We need the last pinion of a servo's gear train, the one that drives the output gear. It turns freely on a fixed, hardened 1.5 mm pin, greased, at up to 176 rpm.

Heights are from its lower face, which runs on a 3.1 mm collar. The output gear has 31 teeth of module 0.4, 20 degrees, profile shift -0.3. Its axis is 8.4 mm away and its face runs from 0.1 to 5.7 mm. The stage reduces 31 : 11. From 6.3 mm up, the pinion carries a brass wheel with a 1.5 mm thick middle, which drives it with up to 0.174 N m and must not slip. A wall stands 2.9 mm from the axis beside the teeth, and a fixed boss at 7.95 mm keeps the pinion down.

Pressing the wheel on must not close the bore onto the pin. Quantity: 100,000 a year.

The ratio gives 11 teeth, and the 8.4 mm centres then ask for a profile shift of +0.3, which also relieves the undercut of so small a gear. The tips reach 2.72 mm, inside the 2.9 mm allowed.

At stall the teeth carry 0.174 N m / 2.2 mm = 79 N. I take 42CrMo4, turned, reamed and hobbed, then hardened, since each tooth here works 2.8 times as often as one on the output gear.

The full teeth are 6.3 mm long and cover the output gear's face. Above them the same teeth go on for 1.5 mm, turned down to 4.3 mm. This stub enters a matching toothed hole in the wheel, and the step in the teeth sets the wheel's height. Teeth, not friction, pass the torque, so 0.01 mm of interference is enough and the bore barely closes.

The bore is 1.52 mm, for 0.02 mm of play on the pin. Between it and the tooth roots 1.06 mm of steel remains.

The part in CadQuery (millimetres):

```python
"""Pinion 4."""

import math
import cadquery as cq


def polar(radius, angle):
    return (radius * math.cos(math.radians(angle)), radius * math.sin(math.radians(angle)))


# Teeth
count = 11
module = 0.4
shift = 0.3
thinned = 0.04
angle = math.radians(20)
ROOT_ROUND = 0.33  # least height of the full round root, in modules; on this pinion it runs up to the base circle, 0.62 modules
STUB_D = 4.3  # shortened teeth that key the pinion in its wheel
TOOTH_CHAMFER = 0.15
FINE_CHAMFER = 0.08

tip_d = module * (count + 2 + 2 * shift)
root_d = module * (count - 2.5 + 2 * shift)
base_d = module * count * math.cos(angle)

PIN_C_D = 1.5
RUNNING = 0.02  # play of a greased pinion on its pin, which is bought at nominal size; pressing on the wheel takes a little of it
GEAR_GAP = 0.4
HUB_2_TOP = 22.6
WHEEL_3_Z = HUB_2_TOP + GEAR_GAP
WHEEL_4_T = 2.1
DISH_4_STEP = 0.3
WHEEL_4_Z = WHEEL_3_Z - GEAR_GAP - WHEEL_4_T
PINION_4_Z = 14.2


def half_tooth(radius):
    """Half the angle that an involute tooth fills at that radius."""
    involute = lambda a: math.tan(a) - a
    at_pitch = (math.pi / 2 + 2 * shift * math.tan(angle) - thinned) / count
    return math.degrees(at_pitch + involute(angle) - involute(math.acos(min(base_d / 2 / radius, 1))))


def tooth(k, steps):
    """Points of the k-th tooth, the first on +x: up one involute, down the other, and through the round root after it."""
    pitch = 360 / count
    foot, tip = max(root_d / 2 + ROOT_ROUND * module, base_d / 2), tip_d / 2
    flank = [(r, half_tooth(r)) for r in (foot + (tip - foot) * (step / steps) ** 1.5 for step in range(steps + 1))]
    rising = [polar(r, k * pitch - half) for r, half in flank]
    falling = [polar(r, k * pitch + half) for r, half in reversed(flank)]
    return rising, falling, [falling[-1], polar(root_d / 2, (k + 0.5) * pitch), polar(foot, (k + 1) * pitch - flank[0][1])]


def gear_outline():
    outline = cq.Workplane("XY").moveTo(*tooth(0, 6)[0][0])
    for k in range(count):
        rising, falling, root = tooth(k, 6)
        outline = (
            outline.spline(rising[1:], includeCurrent=True)
            .threePointArc(polar(tip_d / 2, k * 360 / count), falling[0])
            .spline(falling[1:], includeCurrent=True)
            .threePointArc(root[1], root[2])
        )
    return outline.close()


face = WHEEL_4_Z - PINION_4_Z
bore = PIN_C_D
stub_above = WHEEL_4_T - 2 * DISH_4_STEP

stub = (
    cq.Workplane("XY")
    .circle(STUB_D / 2)
    .extrude(face + stub_above)
    .faces(">Z")
    .edges()
    .chamfer(FINE_CHAMFER)
)
pinion = (
    cq.Workplane("XY")
    .circle(tip_d / 2)
    .extrude(face)
    .faces("<Z")
    .edges()
    .chamfer(TOOTH_CHAMFER)
    .union(stub)
    .intersect(gear_outline().extrude(2 * face, both=True))
    .faces(">Z")
    .workplane(origin=(0, 0, 0))
    .hole(bore + RUNNING)
)

result = pinion
```
